This wheel makes the suction that holds a window cleaning robot on the glass: 3,800 Pa at about 24,000 rpm, always turning clockwise as seen from the motor, 25,000 rpm at most. The datum is a collar, 6 mm across, on the motor's 4 mm shaft, whose straight knurl stands 0.2 mm over it; the shaft reaches 7.5 mm beyond the collar toward the inlet. A separate front ring of 66 mm with a 28 mm eye is to be welded on, its inner face 8.1 mm from the collar, and it can take projections up to 0.4 mm deep. The housing is 71.5 mm wide inside, and its roof lies 3 mm behind the collar, with screw heads 2.1 mm high 13 mm from the axis. Air comes in damp through the eye and leaves at the rim. Vibration must stay low, as the robot hangs by friction. 60,000 a year.

At 24,000 rpm a 66 mm wheel has a rim speed of 83 m/s, so ρu² is 8.3 kPa and 3,800 Pa asks for a little under half of it. Nine blades curving back over 70 degrees should give that without overloading the motor when the leak grows.

The blades are 7 mm high and 1.2 mm thick at the root, with 0.5 mm radii there. They stand on a 1.5 mm back plate, and their tips enter the front ring by 0.4 mm, where they are welded. The tips are flat; in pockets of their own width they would give an ultrasonic weld nothing to start on. PA6 sets too fast to spread well from a melting ridge, so the weld must be a shear joint, whose slopes lie in the ring. The ring's designer is asked, before the moulds are cut, for pockets 0.4 mm deep that narrow from 1.15 mm at the mouth to 0.65 mm at the floor. The tips, 1.05 mm thick at their ends, then centre themselves and melt their way in along both edges over the last 0.3 mm. For this their edges stay square. At 25,000 rpm the plate sees roughly 10 MPa, little for glass-filled PA6.

The hub grips the knurl over 7 mm with a 3.96 mm bore. Moulding leaves some imbalance, so a rim 1.2 mm high on the back gives material to trim, down to grade G6.3. A similar ring round the bore takes the gate, outside the collar, so its mark can't tilt the wheel. Both stay 1.8 mm clear of the roof.

The part in CadQuery (millimetres):

```python
"""Impeller. Stands on the tips of its blades. Welded and pressed on its motor, it is balanced to G6.3 by trimming the rim on its back."""

import math
import cadquery as cq

DRAFT = 0.6  # degrees, on the blades
LEAD_IN = 0.4
ROOT = 0.5  # radius at the roots of the blades
PRESS = 0.04
INLET_D, IMPELLER_D, BLADES, BLADE, BLADE_HIGH, BLADE_SWEEP = 24, 66, 9, 1.2, 7, 70
IMPELLER_BACK = 1.5
IMPELLER_GATE_R = 4.4
BALANCE_RIM = 1.2
FAN_SHAFT = 4


def turned(profile):
    """The outline (radius, height) revolved about the upright axis."""
    return cq.Workplane("XZ").polyline(profile).close().revolve(360, (0, 0, 0), (0, 1, 0))


def polar(r, angle):
    return r * math.cos(angle), r * math.sin(angle)


def blade_outline():
    """An arc of the blade's thickness with round ends."""
    inner, outer, sweep = INLET_D / 2 + 3, IMPELLER_D / 2 - 1.6, math.radians(BLADE_SWEEP)
    camber = cq.Edge.makeThreePointArc(
        cq.Vector(*polar(inner, 0)),
        cq.Vector(*polar((inner + outer) / 2, sweep * 0.56)),
        cq.Vector(*polar(outer, sweep)),
    )
    center = camber.arcCenter()

    def beside(t, distance):
        p = camber.positionAt(t)
        q = p + (p - center).normalized() * distance
        return q.x, q.y

    def beyond(t, distance):
        q = camber.positionAt(t) + camber.tangentAt(t).normalized() * distance
        return q.x, q.y

    half = BLADE / 2
    return (
        cq.Workplane("XY")
        .moveTo(*beside(0, half))
        .threePointArc(beside(0.5, half), beside(1, half))
        .threePointArc(beyond(1, half), beside(1, -half))
        .threePointArc(beside(0.5, -half), beside(0, -half))
        .threePointArc(beyond(0, -half), beside(0, half))
        .close()
    )


top = BLADE_HIGH + IMPELLER_BACK
impeller = turned([
    (0, 1),
    (FAN_SHAFT / 2 + 1.8, 1),
    (FAN_SHAFT / 2 + 2, BLADE_HIGH - 1.5),
    (FAN_SHAFT / 2 + 3.5, BLADE_HIGH),
    (IMPELLER_D / 2, BLADE_HIGH),
    (IMPELLER_D / 2, top),
    (0, top),
])
for r in (IMPELLER_GATE_R, IMPELLER_D / 2 - 1.5):  # the ring that takes the gate, and the rim
    impeller = impeller.union(
        turned([(r - 0.9, top), (r + 0.9, top), (r + 0.8, top + BALANCE_RIM), (r - 0.8, top + BALANCE_RIM)])
    )

# the tips stay flat and square: their edges melt into the ring's narrowing pockets
blade = blade_outline().extrude(BLADE_HIGH, taper=DRAFT).mirror("XY").translate((0, 0, BLADE_HIGH))
for k in range(BLADES):
    impeller = impeller.union(blade.rotate((0, 0, 0), (0, 0, 1), 360 * k / BLADES))
impeller = (
    impeller.edges()
    .filter(
        lambda e: abs(e.Center().z - BLADE_HIGH) < 0.001
        and math.hypot(e.Center().x, e.Center().y) > INLET_D / 2
    )
    .fillet(ROOT)
)

bore = (FAN_SHAFT - PRESS) / 2
impeller = impeller.cut(
    turned([(0, top), (bore + LEAD_IN, top), (bore, top - LEAD_IN), (bore, 1), (0, 1)])
)

result = impeller
```
